The glass vessel of a benchtop bioreactor has a water jacket, fed through passages in its base plate. This part connects the plate's edge to two hose couplings.

- Base edge: flat and 15.88 mm high. On its mid-height line lie 6 mm water passages 24 mm either side of centre, and M5 threads, 9 mm deep, 42 mm either side.
- The bench is 13 mm below that line.
- Couplings: G1/8 thread 6 mm long, under a 17 mm hexagon whose sealing ring needs a flat face all round.
- Seals toward the base: O-rings 9 × 1.5 mm.
- It can be taken off with the couplings in place.
- Tap water at up to 0.7 bar; steam at 121 °C with the vessel.
- 300 a year.

A 17 mm hexagon measures 19.6 mm over its corners, so it cannot seal on a 15.88 mm edge. The block gives it a face 22.225 mm high and still clears the bench by 1.9 mm.

I saw it from 316L bar, 102 mm long and 25.4 mm deep, then drill and tap it. This steel bears tap water and steam without a coating that the threads would scrape off. All holes run straight from two opposite faces.

Each 6 mm bore meets a passage in the base. Recesses 12 mm wide and 1.2 mm deep squeeze the 1.5 mm O-rings by 20%. Pressure pushes the block off with only 2 × 0.07 × π × 6² = 16 N, so two M5 screws are ample. Their heads sink 8 mm, and 25 mm screws then reach 7.6 mm into the base. They sit outside the couplings, where a key reaches them.

CAD program (build123d, mm):

```python
"""Coupling block."""

from math import radians, tan
from build123d import *

X = (1, 0, 0)
Y = (0, 1, 0)
Z = (0, 0, 1)
NY = (0, -1, 0)
G18 = (9.73, 0.907)
WATER_X = 24
BLOCK, BLOCK_SCREW_X = (102, 25.4, 22.225), 42
PORT_SEAT = 1.2


def facing(at, way, across=None):
    """The place whose z axis points along way."""
    return Plane(origin=at, x_dir=across or (Y if abs(way[0]) > 0.99 else X if abs(way[0]) < 0.01 else Z), z_dir=way).location


def outline(*points, blend=fillet):
    """A face from corners (u, v) or (u, v, radius)."""
    with BuildSketch() as shape:
        Polygon(*[p[:2] for p in points], align=None)
        for u, v, size in (p for p in points if len(p) == 3 and p[2]):
            blend(shape.vertices().sort_by_distance((u, v, 0))[0], size)
    return shape.sketch


def hole(at, way, d, depth, **more):
    """A drilled hole; flat: a flat floor, ream: a fit, sink: the diameter of a countersink."""
    return dict(at=at, way=way, d=d, depth=depth, **more)


def tapped(at, way, thread, length, depth, **more):
    return hole(at, way, round(thread[0] - thread[1], 1), depth, thread=thread, length=length, **more)


def drilled(holes):
    cuts = []
    for h in holes:
        r, depth = h["d"] / 2, h["depth"]
        side = [(r, depth), (0, depth + (0 if h.get("flat") else r / tan(radians(59))))]
        if "thread" in h:
            major, length = h["thread"][0] / 2, h["length"]
            side = [(major, 0), (major, length), (r, length), *side]
        else:
            side = [(h["sink"] / 2, 0), (r, h["sink"] / 2 - r), *side] if "sink" in h else [(r, 0), *side]
        cuts.append(facing(h["at"], h["way"]) * Solid.revolve((Plane.XZ * outline((0, 0), *side)).face(), 360, Axis.Z))
    add(cuts, mode=Mode.SUBTRACT)


def pipe_port(at, way, depth=12):
    return tapped(at, way, G18, 8, depth)


BLOCK_HOLES = [h for s in (-1, 1) for h in (pipe_port((s * WATER_X, -BLOCK[1], 0), Y), hole((s * WATER_X, -BLOCK[1], 0), Y, 6, 26), hole((s * WATER_X, 0, 0), NY, 12, PORT_SEAT, flat=True),
                                            hole((s * BLOCK_SCREW_X, -BLOCK[1], 0), Y, 5.5, 26), hole((s * BLOCK_SCREW_X, -BLOCK[1], 0), Y, 10, 8, flat=True))]

with BuildPart() as bar:
    Box(*BLOCK, align=(Align.CENTER, Align.MAX, Align.CENTER))
    drilled(BLOCK_HOLES)

result = bar.part
```
